- The job: hold five standard servos that pull the finger lines of a robotic hand, and carry the hand above. 100 a year, indoors.
- Datum: centre of the underside.
- Servos: case 40.4 x 20 mm, 26.7 deep behind the ears; ears 54.5 long and 2.5 thick, holes on 49.5 x 10; shaft 10.1 mm below the case's middle; lead at the lower end.
- Shafts at z = 19, pointing outward. Ears seat at x = ±43 with y = ±20, and at y = -54 with x = 0.
- Each line pulls up, 19 mm outside the ears' seat: 24 N in use, 74 N stalled.
- Below: a base, 90 x 112 mm with 9 mm corners, which carries the frame on four corner legs, 13 mm square. They have 45-degree cones, 9 mm wide and 1.6 high, with 3.9 mm screw holes at (±38, ±49).
- At z = 62: a top piece of the same outline, with matching 9.3 mm conical recesses and 3.9 mm holes.
- A 47 x 35 mm breadboard sticks on the back.
- Leads pass down through the middle.

Five servos face outward on three sides and their leads drop between them, so an open box suits. It is filament printed in ABS, standing on its rim, with supports under the tops of the windows.

The walls are 5 mm. A 3 mm pad behind each servo makes 8 mm, so a 3.5 x 9.5 screw through a 2.5 mm ear reaches 7 mm into plastic, point included. A stalled line gives 74 N x 19 mm / 49.5 mm = 28 N on a pair of screws.

Windows of 40.9 x 20.5 mm leave 0.5 mm of play, and a notch at the lower end lets the lead through as the servo goes in. The rim is cut back for the lower ears. Only about 3 mm of plastic lies below the lower screw holes, and 2.4 mm between them and the notch, the frame's weakest spot.

Corner posts carry the screws of both neighbours in 2.8 mm pilot holes. Conical recesses below and cones on top locate the three pieces. The back wall stays plain for the breadboard.

The part in CadQuery (millimetres):

```python
"""Servo frame."""

import cadquery as cq

STAND_W = 90
STAND_D = 112  # the base below holds a controller board 101.6 long
CORNER_R = 9
CORNER_INSET = 7
INNER_R = 3
FRAME_Z, FRAME_H = 52, 62
FRAME_WALL = 5
SERVO_PAD = (24, 3)  # behind each servo, so that its screws sit two diameters deep in plastic, point included
POST_W = 15
PANEL_RECESS = 2
RIM_H = 4
SPIGOT_D, SPIGOT_H = 9, 1.6  # these cones locate the frame on the legs and the top piece on the frame
PULLEY_Z = 71
SIDE_SERVO_Y = 20
FIT = 0.3  # play of printed running and sliding fits
LEAD_IN = 0.5
SERVO = dict(length=40.4, width=20, ears=54.5, hole_pitch=(49.5, 10), hole=4.4, up=10, down=26.7, axis=10.1,
             collar=13, collar_h=1.6, gear=10, spline=5.9, teeth=25, spline_h=3.8, screw=3, wire=1.3)
LEAD_NOTCH = (4, 4.4)
WINDOW_PLAY = 0.5
PILOT_35 = 2.8
CORNER_PITCH = (STAND_W - 2 * CORNER_INSET, STAND_D - 2 * CORNER_INSET)
SEATS = {"little": ((-1, 0), (0, -SIDE_SERVO_Y), -1), "ring": ((-1, 0), (0, SIDE_SERVO_Y), -1), "middle": ((0, -1), (0, 0), 1),
         "index": ((1, 0), (0, -SIDE_SERVO_Y), 1), "thumb": ((1, 0), (0, SIDE_SERVO_Y), 1)}


def seat_plane(digit, z):
    """Where the ears of a bending servo bear: z points out of the frame, x down."""
    (nx, ny), (x, y), _ = SEATS[digit]
    return cq.Plane(origin=(x + nx * (STAND_W / 2 - PANEL_RECESS), y + ny * (STAND_D / 2 - PANEL_RECESS), z),
                    xDir=(0, 0, -1), normal=(nx, ny, 0))


def case_middle(servo):
    return servo["axis"] - servo["length"] / 2


def ear_holes(servo):
    along, across = servo["hole_pitch"]
    return sorted({(case_middle(servo) + i * along / 2, k * across / 2) for i in (-1, 1) for k in (-1, 1)})


def window_lead_in(servo, seat):
    """The chamfer round the mouth of a servo's window."""
    length, width = servo["length"] + WINDOW_PLAY, servo["width"] + WINDOW_PLAY
    return (
        seat.center(case_middle(servo), 0)
        .rect(length + 2 * LEAD_IN, width + 2 * LEAD_IN)
        .workplane(offset=-2 * LEAD_IN)
        .rect(length - 2 * LEAD_IN, width - 2 * LEAD_IN)
        .loft(ruled=True)
    )


def rounded_block(width, depth, radius, height):
    return cq.Workplane("XY").rect(width, depth).extrude(height).edges("|Z").fillet(radius)


outer_w, outer_d = STAND_W - 2 * PANEL_RECESS, STAND_D - 2 * PANEL_RECESS
frame = rounded_block(outer_w, outer_d, CORNER_R, FRAME_H).cut(
    rounded_block(outer_w - 2 * FRAME_WALL, outer_d - 2 * FRAME_WALL, INNER_R, FRAME_H)
)

# corner posts
posts = (
    cq.Workplane("XY")
    .rarray(STAND_W, STAND_D, 2, 2)
    .rect(2 * POST_W, 2 * POST_W)
    .extrude(FRAME_H)
    .edges("|Z")
    .fillet(INNER_R)
    .intersect(rounded_block(STAND_W, STAND_D, CORNER_R, FRAME_H))
)
frame = frame.union(posts)

# rim
rim = rounded_block(STAND_W, STAND_D, CORNER_R, RIM_H).cut(
    rounded_block(outer_w - FRAME_WALL, outer_d - FRAME_WALL, CORNER_R, RIM_H)
)
frame = frame.union(rim)

for digit in SEATS:  # window and hole pattern of a standard servo
    seat = cq.Workplane(seat_plane(digit, PULLEY_Z - FRAME_Z))
    depth = FRAME_WALL + SERVO_PAD[1]
    pad = (
        cq.Workplane(seat_plane(digit, FRAME_H / 2))
        .workplane(offset=-FRAME_WALL)
        .rect(FRAME_H, SERVO_PAD[0])
        .extrude(-SERVO_PAD[1])
    )
    window = (
        seat.center(case_middle(SERVO), 0)
        .rect(SERVO["length"] + WINDOW_PLAY, SERVO["width"] + WINDOW_PLAY)
        .extrude(-depth)
    )
    notch = seat.center(SERVO["axis"], 0).rect(*LEAD_NOTCH).extrude(-depth)
    holes = seat.pushPoints(ear_holes(SERVO)).circle(PILOT_35 / 2).extrude(-depth)
    # the rim makes room for the lower ear
    ear_room = (
        seat.center(case_middle(SERVO), 0)
        .rect(FRAME_H, SERVO["width"] + 2 * WINDOW_PLAY)
        .extrude(PANEL_RECESS)
    )
    frame = (
        frame.union(pad)
        .cut(window)
        .cut(notch)
        .cut(holes)
        .cut(window_lead_in(SERVO, seat))
        .cut(ear_room)
    )

spigot = cq.Solid.makeCone(SPIGOT_D / 2, SPIGOT_D / 2 - SPIGOT_H, SPIGOT_H)
socket = cq.Solid.makeCone((SPIGOT_D + FIT) / 2, 1, (SPIGOT_D + FIT) / 2 - 1)
spigots = (
    cq.Workplane("XY", origin=(0, 0, FRAME_H))
    .rarray(*CORNER_PITCH, 2, 2)
    .eachpoint(lambda loc: spigot.moved(loc))
)
sockets = cq.Workplane("XY").rarray(*CORNER_PITCH, 2, 2).eachpoint(lambda loc: socket.moved(loc))
pilots = (
    cq.Workplane("XY")
    .rarray(*CORNER_PITCH, 2, 2)
    .circle(PILOT_35 / 2)
    .extrude(FRAME_H + SPIGOT_H)
)
frame = frame.union(spigots).cut(sockets).cut(pilots)

result = frame
```
